Each of a machine's two dust scrubbers holds a mesh basket that is taken out for washing. A removable cover closes the way out.

What it must fit:
- an opening of 580 × 520 with a flat rim 30 wide all round
- eight M8 threads in the rim, on its middle line: one at each corner and one halfway along each side
- a 2 mm rubber gasket, squeezed to 1.7

What it must do:
- hold up to 1 kPa of air pressure without leaking
- come off and go back in a tunnel, handled by one person
- resist water and rock dust

Annual quantity: 60.

The pressure is slight, about 300 N over the opening. The cover's real work is to press the gasket between bolts that stand up to 305 mm apart. A thin sheet would need folded edges for that. A flat 4 mm plate bulges only about 0.3 mm at 1 kPa, but alone it is too limp to press the gasket. Squeezing the rubber by 0.3 mm takes some 0.5 N/mm², or 15 N per millimetre of rim. Under that load an edge strip 100 wide would bow about 3 mm between bolts 305 apart, so the gasket would lie loose there and leak. So four 30 × 5 flat bars are stitch-welded on edge to its outer face as a frame 580 × 520 outside, just within the bolts, with room left for a socket. They cut the bow to under 0.1 mm, so the gasket stays pressed all round.

It is 640 × 580 mm, the same outline as the rim, with 6 mm corners. It weighs about 14 kg with the bars, so one person can lift it off.

Eight 9 mm holes leave play on the M8 bolts, so they start easily in poor light. Cut from S235 by laser and painted, it needs no bending, and no welding but that of the bars. It is symmetrical, so with the bars outward it can go back either way up.

CAD program (build123d, mm):

```python
"""Scrubber door."""

from build123d import *

METRIC = {4: (0.7, 7, 2.8, 4.3), 5: (0.8, 8, 3.5, 5.5), 6: (1, 10, 4, 6.6), 8: (1.25, 13, 5.3, 9), 10: (1.5, 16, 6.4, 11), 12: (1.75, 18, 7.5, 13.5), 16: (2, 24, 10, 17.5), 20: (2.5, 30, 12.5, 22), 24: (3, 36, 15, 26)}
CLEAR = {size: row[3] for size, row in METRIC.items()}
SCRUBBER_WINDOW, SCRUBBER_RIM, SCRUBBER_DOOR_T = (580, 520), (30, 8), 4  # the basket comes out through the outer wall
SCRUBBER_BAR = (30, 5)  # height and thickness of the bars that stiffen the door between its bolts


def holes(d, *centres):
    with Locations(*centres):
        Circle(d / 2, mode=Mode.SUBTRACT)


def window(w, h, r, *centres):
    with Locations(*centres):
        RectangleRounded(w, h, r, mode=Mode.SUBTRACT)


def case_end(w, h, thickness, *drilled, opening=None):
    """drilled: (diameter, centres); opening: (w, h, centre)."""
    with BuildPart() as plate:
        with BuildSketch():
            RectangleRounded(w, h, 6)
            for d, centres in drilled:
                holes(d, *centres)
            if opening:
                window(*opening[:2], 10, opening[2])
        extrude(amount=thickness)
    return plate.part


SCRUBBER_DOOR = [side + 2 * SCRUBBER_RIM[0] for side in SCRUBBER_WINDOW]
SCRUBBER_DOOR_BOLTS = [(i * (SCRUBBER_DOOR[0] - SCRUBBER_RIM[0]) / 2, j * (SCRUBBER_DOOR[1] - SCRUBBER_RIM[0]) / 2) for i in (-1, 0, 1) for j in (-1, 0, 1) if i or j]

with BuildPart() as door:
    add(case_end(*SCRUBBER_DOOR, SCRUBBER_DOOR_T, (CLEAR[8], SCRUBBER_DOOR_BOLTS)))
    with BuildSketch(Plane.XY.offset(SCRUBBER_DOOR_T)):  # four flat bars on edge, stitch-welded to the outer face
        Rectangle(*SCRUBBER_WINDOW)
        Rectangle(*[side - 2 * SCRUBBER_BAR[1] for side in SCRUBBER_WINDOW], mode=Mode.SUBTRACT)
    extrude(amount=SCRUBBER_BAR[0])

result = door.part
```
